Two rotors in a vacuum pump turn in opposite directions without touching. This gear, on the motor-driven shaft, keeps the second shaft in time.

- Shaft centres 135 mm, ratio exactly 1:1, mating gear of left-hand helix.
- Heat, run-out and centre distance can take up 0.16 mm of backlash.
- Shaft 37.98 diameter with a 10 × 8 × 32 key, 3 mm proud.
- Axial room 40 mm, from a spacer of 54 diameter to a splash disc of 176 diameter on the same shaft. The disc overlaps the mating gear and must clear its teeth, which end at 32 mm.
- 2,890 rpm, splash oil, up to 57 N·m.
- It must come off its shaft for bearing changes, with a puller that uses M8 screws.
- The shop cannot grind teeth.
- Yearly need: 400.

With 52 teeth of module 2.5, a helix of 15.6° brings the pitch diameter to exactly 135 mm. Spur teeth could fit too, but over a 32 mm face this helix gives an overlap of 32 × sin 15.6° / (π × 2.5) = 1.1, so the load passes smoothly from tooth to tooth.

At 57 N·m the tooth force is 844 N, and root bending about 26 MPa. Wear and accuracy therefore choose the steel. 31CrMoV9 is hobbed to size on its ground bore and then nitrided, which distorts little and needs no grinding afterwards. The backlash of 0.2 mm leaves 0.04 at the worst.

A hub of 64 × 8 mm fills the axial room. It holds the splash disc 8 mm off the mating teeth, and the bore runs on 4 mm past the key at each end. Two M8 threads on a 96 mm circle, outside the hub, take the puller.

CAD program (CadQuery, mm):

```python
"""Driving gear."""

from math import acos, atan, cos, degrees, pi, radians, sin, tan
import cadquery as cq

CENTRES = 135
ROTOR_X = CENTRES / 2
PULLER_D, PULLER_PCD, PULLER_THREAD_L = 8, 96, 14   # threads by which the gear is drawn off
STUB_D = 38
KEY_W = 10
HUB_KEY_DEPTH = 3.3
KEYWAY_R = 0.4
GEAR_W = 32
GEAR_HUB = 8
GEAR_HUB_D = 64
GEAR_HUB_R = 1
MODULE, TEETH, PRESSURE_ANGLE, BACKLASH = 2.5, 52, 20, 0.2   # heat, run-out and centre distance take up to 0.16 of the backlash
HELIX = degrees(acos(MODULE * TEETH / CENTRES))
GEAR_TWIST = degrees(GEAR_W * tan(radians(HELIX)) / ROTOR_X)
PITCH = {3: 0.5, 5: 0.8, 6: 1, 8: 1.25, 12: 1.75, 16: 2}
TAP_DRILL = {5: 4.2, 6: 5, 8: 6.8, 12: 10.2, 16: 14}


def polar(r, angle):
    return r * cos(radians(angle)), r * sin(radians(angle))


def revolved(points):
    """A round piece from half its section, as (radius, z)."""
    return cq.Workplane("XZ").polyline(points).close().revolve(360, (0, 0, 0), (0, 1, 0))


def keyed_bore(length, d=STUB_D):
    """A hub's bore with a lead-in at each end, and its keyway toward +x."""
    r = d / 2
    keyway = (
        cq.Workplane()
        .box(STUB_D / 2 + HUB_KEY_DEPTH, KEY_W, length, centered=(False, True, False))
        .edges("|Z")
        .fillet(KEYWAY_R)
    )
    return revolved([(0, 0), (r + 1, 0), (r, 1), (r, length - 1), (r + 1, length), (0, length)]).union(keyway)


def tapped(d, depth):
    """A blind tapped hole, drilled three pitches deeper than its thread."""
    drill = TAP_DRILL[d]
    drill_depth = depth + 3 * PITCH[d]
    return revolved([
        (0, 0), (d / 2, 0), (d / 2, -depth), (drill / 2, -depth),
        (drill / 2, -drill_depth), (0, -drill_depth - 0.3 * drill),
    ])


hand = 1
phase = 0
bore = keyed_bore(GEAR_W + GEAR_HUB)

pressure = atan(tan(radians(PRESSURE_ANGLE)) / cos(radians(HELIX)))
base, tip, root = ROTOR_X * cos(pressure), ROTOR_X + MODULE, ROTOR_X - 1.25 * MODULE
radii = [root + (tip - root) * k / 4 for k in range(5)]
halves = [degrees(pi / 2 / TEETH - BACKLASH / 4 / ROTOR_X + tan(pressure) - pressure - tan(acos(base / r)) + acos(base / r)) for r in radii]
flank = list(zip(radii, halves))

start = phase - hand * GEAR_TWIST / 2
teeth = cq.Workplane().moveTo(*polar(root, start - halves[0]))
for k in range(TEETH):
    a = start + k * 360 / TEETH
    teeth = (
        teeth
        .spline([polar(r, a - h) for r, h in flank[1:]], includeCurrent=True)
        .threePointArc(polar(tip, a), polar(tip, a + halves[-1]))
        .spline([polar(r, a + h) for r, h in flank[-2::-1]], includeCurrent=True)
        .threePointArc(polar(root, a + 180 / TEETH), polar(root, a + 360 / TEETH - halves[0]))
    )
gear = teeth.close().twistExtrude(GEAR_W, hand * GEAR_TWIST)

hub = cq.Workplane(origin=(0, 0, GEAR_W)).circle(GEAR_HUB_D / 2).extrude(GEAR_HUB)
gear = (
    gear.union(hub)
    .edges(cq.selectors.RadiusNthSelector(0))
    .edges("<Z")
    .fillet(GEAR_HUB_R)
    .cut(bore)
)

puller_hole = tapped(PULLER_D, PULLER_THREAD_L).val()
puller_holes = (
    cq.Workplane(origin=(0, 0, GEAR_W))
    .polarArray(PULLER_PCD / 2, 90, 360, 2)
    .eachpoint(lambda place: puller_hole.moved(place))
)

result = gear.cut(puller_holes)
```
